A woven steel mesh, 0.45 mm thick with its coat, has to be held in front of a worker's face by a frame at least 180 mm high that wraps back at least 95 mm. The frame hangs on an upright rim of 95 mm radius, which reaches from 7.5 mm below to 10.5 mm above three turning locks set at 0° and ±78° round it; each lock has an oblong head of 15 x 7.5 mm whose underside stands 2.8 mm off the rim and carries a 0.5 mm nib along its length, and it must release the frame when its head lies level. Chips, rain and a 50 N knock at the chin are to be expected, and 100,000 frames are made a year.

The mesh must not pull out or show wire ends, so the PP frame is moulded over it. The frame is 2.6 mm thick and buries 4 mm of mesh edge, with 0.9 mm of plastic on the face's side and 1.25 mm outside. It is moulded in its worn curve, with an inside radius of 95.1 mm, so it sits on the rim without being bent.

It is 200 mm high and 115 mm deep. The top band is 20 mm high to take the level lock slots, 8 mm high and at least 16.5 mm long. Notches 0.5 mm deep cross each slot and catch the nibs when the heads stand upright.

The border under the window is only 11.5 mm wide, for view and weight, with large curves at the chin. Side borders as narrow would have a price: with the mesh's help I estimate first yield at 28 to 47 N on the chin, short of the 50 N asked. So both side borders are 20 mm wide. The extra 8.5 mm lies to the rear, which costs 8 g but no view. A knock of 50 N, 180 mm below the top band, bends each border with 4,500 N·mm, which is 26 MPa even without the mesh's help, against about 30 MPa at yield for PP. At the side locks, where the slots leave 12 of the top band's 20 mm, the same knock bends each side of the band with about 4,750 N·mm. That is 30 to 32 MPa without the mesh, so there the frame relies on the mesh's help. It still needs a test.

CAD program (CadQuery, mm):

```python
"""Visor frame, the way up it is worn, front toward -x. The origin lies 74 behind the axis of the brow guard's rim and 24.5 below the locks."""

from math import cos, radians, sin, tan
import cadquery as cq

PLAY = 0.2
THROUGH = 150  # reach of a cut that goes right through
AXIS_X = -74  # upright axis that guard and visor curve round
RIM_R = 95
LOCK_Z = 24.5
SIDE_LOCK_ANGLE = 78
FRAME_R, FRAME_T = RIM_R + PLAY / 2, 2.6
VISOR_TOP, VISOR_H, VISOR_EDGE_X, VISOR_SPLAY = 34, 200, -56.5, 1
VISOR_FOOT = VISOR_TOP - VISOR_H
TOP_BAND, BORDER, CHIN_R, TOP_CORNER_R = 20, 11.5, 68, 3
SIDE_BORDER = 20  # wider than the border below, to bear a knock on the chin
LOCK_SLOT_W = 8
LOCK_SLOT_L = 16.5  # the room that a level lock head passes through
SIDE_SLOTS = [(-85.5, 31, LOCK_SLOT_W), (-117, 20.5, 6.5)]  # x, length, width
BORDER_HOLE, BORDER_HOLE_D = (-69, -76.5), 3.5
WIRE = 0.2
WIRE_COAT = 0.025
MESH_T, MESH_GRIP, MESH_LIP = 2 * (WIRE + WIRE_COAT), 4, 0.9  # buried in the frame, behind a lip that strips off the core
LOCK_L = 15
NECK_H = FRAME_T + PLAY
NIB_H, NIB_LAND, NIB_SLOPE = 0.5, 0.4, 30  # a ridge under the head clicks into a notch of the frame when the lock is shut


def on_rim(angle):
    """A lock's seat on the guard's rim: z outward, x upright."""
    return cq.Location((AXIS_X, 0, LOCK_Z), (0, 0, 1), angle) * cq.Location((-RIM_R, 0, 0), (0, 1, 0), -90)


LOCK_SEATS = [on_rim(0), on_rim(SIDE_LOCK_ANGLE), on_rim(-SIDE_LOCK_ANGLE)]


def polar(radius, angle):
    return radius * cos(radians(angle)), radius * sin(radians(angle))


def nib(length):
    """The ridge under a lock's head, or the notch for it: along x, hanging from z = 0."""
    land = NIB_LAND / 2
    root = land + NIB_H / tan(radians(NIB_SLOPE))
    return (
        cq.Workplane("YZ")
        .polyline([(-root, 0), (-land, -NIB_H), (land, -NIB_H), (root, 0)])
        .close()
        .extrude(length / 2, both=True)
    )


def visor_plan(radius):
    """The visor's curve, filled; its ends run straight on, a little splayed."""
    x, y = polar(radius, 90 + VISOR_SPLAY)
    wide = y - (AXIS_X + x) * tan(radians(VISOR_SPLAY))
    return (
        cq.Workplane("XY")
        .moveTo(AXIS_X + x, y)
        .threePointArc((AXIS_X - radius, 0), (AXIS_X + x, -y))
        .lineTo(0, -wide)
        .lineTo(0, wide)
        .close()
    )


def visor_sheet(radius, thickness, inset, top):
    """A layer of the visor's wall, inset from its outline: further at the sides, where the border is wider."""
    edge = VISOR_EDGE_X - (inset + SIDE_BORDER - BORDER if inset else 0)
    side = (
        cq.Workplane("XZ")
        .moveTo(edge - THROUGH, VISOR_FOOT + inset)
        .rect(THROUGH, top - VISOR_FOOT - inset, centered=False)
        .extrude(THROUGH, both=True)
        .edges("|Y and >X and <Z")
        .fillet(CHIN_R - inset)
    )
    if not inset:
        side = side.edges("|Y and >X and >Z").fillet(TOP_CORNER_R)
    return (
        visor_plan(radius + thickness)
        .extrude(VISOR_H, both=True)
        .cut(visor_plan(radius).extrude(VISOR_H, both=True))
        .intersect(side)
    )


def visor_window():
    return visor_sheet(FRAME_R - FRAME_T / 2, 2 * FRAME_T, BORDER, VISOR_TOP - TOP_BAND)


def mesh_blank():
    """The room that the mesh takes."""
    return visor_sheet(FRAME_R + MESH_LIP, MESH_T, BORDER - MESH_GRIP, VISOR_TOP - TOP_BAND + MESH_GRIP)


frame = (
    visor_sheet(FRAME_R, FRAME_T, 0, VISOR_TOP)
    .cut(visor_window())
    .cut(mesh_blank())  # the plastic between the buried wires is left out
)

for x, length, width in SIDE_SLOTS:
    frame = frame.cut(cq.Workplane("XZ").moveTo(x, LOCK_Z).slot2D(length, width).extrude(THROUGH, both=True))
frame = frame.cut(cq.Workplane("XZ").moveTo(*BORDER_HOLE).circle(BORDER_HOLE_D / 2).extrude(THROUGH, both=True))

for seat in LOCK_SEATS:
    slot = cq.Workplane(cq.Plane(seat)).slot2D(LOCK_SLOT_L, LOCK_SLOT_W, 90).extrude(2 * FRAME_T, both=True)
    notch = nib(LOCK_L).val().moved(seat * cq.Location((0, 0, NECK_H - PLAY / 2)))
    frame = frame.cut(slot).cut(cq.Workplane(obj=notch))

result = frame
```
